Treats for a cat or dog lie in this loose liner, which the owner lifts out of the robot's tray and washes. The tray's top is the datum. Its round well is 15.5 mm deep and 102 mm across at the top, with sides that slope in by 18 degrees, a 5 mm corner at the floor and a 3 mm round at the lip. Four screw holes, about 6 mm across, lie round the well at 59 mm radius and must be hidden. Two finger hollows, 5 mm deep, reach from 55 to 77 mm radius at the left and right. At the front, a rise toward the camera begins 64.9 mm from the middle. The liner carries 0.5 kg, and must bear 150 N from a leaning hand. We need 2,000 a year.

Polypropylene suits food and washing, and doesn't break when dropped. A plain dish of 1.2 mm wall is enough, because the tray carries it: the floor lies on the well's floor and the flange on the tray's top, so 150 N goes straight through. The sides follow the well with about 0.15 mm of play, and their slope lets the liner lift without jamming. It also gives the mould all the draft it needs.

The flange's radius is fixed from two sides. It must cover the screw holes, which end at 62 mm, and stay behind the camera's rise at 64.9 mm. I make it 64.5 mm. It then overhangs each finger hollow by about 9 mm and leaves 12 mm open for a fingertip to get under it.

Inside, the dish is 15.5 mm deep and about 90 mm across at the floor, and holds roughly 0.1 litre. Rounded corners leave no edge for food to stick in.

The part in CadQuery (millimetres):

```python
"""Tray liner. The tray's top, on which the flange lies, is at z = 0.2."""

import math
import cadquery as cq


def cos(degrees):
    return math.cos(math.radians(degrees))


def tan(degrees):
    return math.tan(math.radians(degrees))


WELL_R, WELL_DEPTH, WELL_SLOPE, WELL_ROUND = 51, 15.5, 18, 5
LINER_T, LINER_R, LINER_PLAY = 1.2, 64.5, 0.2


def outline(points):
    """A closed outline. A point's third number rounds that corner."""
    sketch = cq.Sketch().polygon([point[:2] for point in [*points, points[0]]])
    for point in points:
        if len(point) > 2:
            corner = cq.selectors.NearestToPointSelector((point[0], point[1], 0))
            sketch = sketch.reset().vertices(corner).fillet(point[2])
    return sketch.reset()


def well_line(inset):
    """The section of the tray's well from its middle to its lip, moved inward by inset."""
    radius = WELL_R - inset / cos(WELL_SLOPE)
    return [
        (0, inset - WELL_DEPTH),
        (radius + (inset - WELL_DEPTH) * tan(WELL_SLOPE), inset - WELL_DEPTH, WELL_ROUND - inset),
        (radius + inset * tan(WELL_SLOPE), inset, 3 + inset),
    ]


# Radii and heights, to be revolved about z.
half_section = outline([
    *well_line(LINER_PLAY),
    (LINER_R, LINER_PLAY),
    (LINER_R, LINER_PLAY + LINER_T, 0.6),
    *well_line(LINER_PLAY + LINER_T)[::-1],
])

liner = cq.Workplane("XZ").placeSketch(half_section).revolve(360, (0, 0, 0), (0, 1, 0))

result = liner
```
